This tube is the hand grip of an inspection lamp and the housing for its flex, which winds up inside to 47.5 mm across and may be damp. Measured from the underside of the closed base seam, a base plate closes round an outward flare of 50° in a seam 58 mm across and 2.7 mm high; at the other end a lid rests on a round rim 56.6 mm across with its top at 95.4 mm, and a guard's feet hook under that rim. The flex leaves through a guide that needs an opening of 70.5 × 12.5 mm centred at 48.75 mm, with up to 60 N on the flex; the lamp must be light, and 10,000 are needed a year.

The tube needs a closed wall for the hand, a strong rim at each end and air for the flex. I use 0.6 mm DC01 sheet, pierced flat, rolled to 53 mm outside and seam welded, since slots are far easier to punch in flat sheet than in a tube. The 51.8 mm bore leaves 2.15 mm round the wound flex.

Six rows of slots stand at 60°. One row is the feed opening. The other five have two slots each, 31 × 12.5 mm, which air the braid and, with the feed opening, save about 21 g. Lands of about 15 mm remain between rows, and one of them takes the weld.

The head is rolled outwards into a bead of 1.2 mm outer radius, one thickness inside. It stiffens the mouth and gives the lid and the guard's feet a round edge. The base flares by 50° for the plate's seam. Blackening follows the beading.

The model, in CadQuery:

```python
"""Body. Rolled tube, welded between two rows of slots; beaded at the head, and flared under the base plate's curl.
z = 0 is the underside of the closed base seam, about 0.8 mm below the tube's own edge."""

from math import cos, radians, sin
import cadquery as cq

SHEET, BODY_D, BASE_D, HEAD_Z = 0.6, 53, 58, 96
SEAM = 2.7
FLARE = 50
BEAD_R, BEAD = 1.2, 290  # the body's rolled bead: outer radius (one thickness inside) and angle
SLOTS = 6
SLOT_L = 31
SLOT_W = 12.5
SLOT_ZS = (29, 68.5)
FEED_Z, FEED_L = sum(SLOT_ZS) / 2, SLOT_ZS[1] - SLOT_ZS[0] + SLOT_L
ROWS = [[(FEED_Z, FEED_L)], *[[(z, SLOT_L) for z in SLOT_ZS]] * (SLOTS - 1)]  # middle and length of each row's slots
BODY_R, BORE_R, CURL_R = (BODY_D - SHEET) / 2, BODY_D / 2 - SHEET, (SEAM - SHEET) / 2
FLARE_R = ((BASE_D - SEAM) / 2 - BODY_R - (CURL_R - SHEET) * cos(radians(FLARE))) / (1 - cos(radians(FLARE)))
FLARE_AT = (BODY_R + FLARE_R, SEAM / 2 + (FLARE_R - CURL_R + SHEET) * sin(radians(FLARE)))
BEAD_AT = (BORE_R + BEAD_R, HEAD_Z - SHEET - BEAD_R)


def radial(centre, radius, angle):
    return (centre[0] + radius * cos(radians(angle)), centre[1] + radius * sin(radians(angle)))


bead_in = BEAD_R - SHEET
flare_in, flare_out = FLARE_R - SHEET / 2, FLARE_R + SHEET / 2

body = (
    cq.Workplane("XZ")
    .moveTo(*radial(BEAD_AT, BEAD_R, 180 - BEAD))
    .threePointArc(radial(BEAD_AT, BEAD_R, 180 - BEAD / 2), radial(BEAD_AT, BEAD_R, 180))
    .lineTo(*radial(FLARE_AT, flare_out, 180))
    .threePointArc(radial(FLARE_AT, flare_out, 180 + FLARE / 2), radial(FLARE_AT, flare_out, 180 + FLARE))
    .lineTo(*radial(FLARE_AT, flare_in, 180 + FLARE))
    .threePointArc(radial(FLARE_AT, flare_in, 180 + FLARE / 2), radial(FLARE_AT, flare_in, 180))
    .lineTo(*radial(BEAD_AT, bead_in, 180))
    .threePointArc(radial(BEAD_AT, bead_in, 180 - BEAD / 2), radial(BEAD_AT, bead_in, 180 - BEAD))
    .close()
    .revolve(360, (0, 0, 0), (0, 1, 0))
)

for k, row in enumerate(ROWS):
    for z, length in row:
        slot = cq.Workplane("YZ").center(0, z).slot2D(length, SLOT_W, 90).extrude(BASE_D)
        body = body.cut(slot.rotate((0, 0, 0), (0, 0, 1), 360 / SLOTS * k))

result = body
```
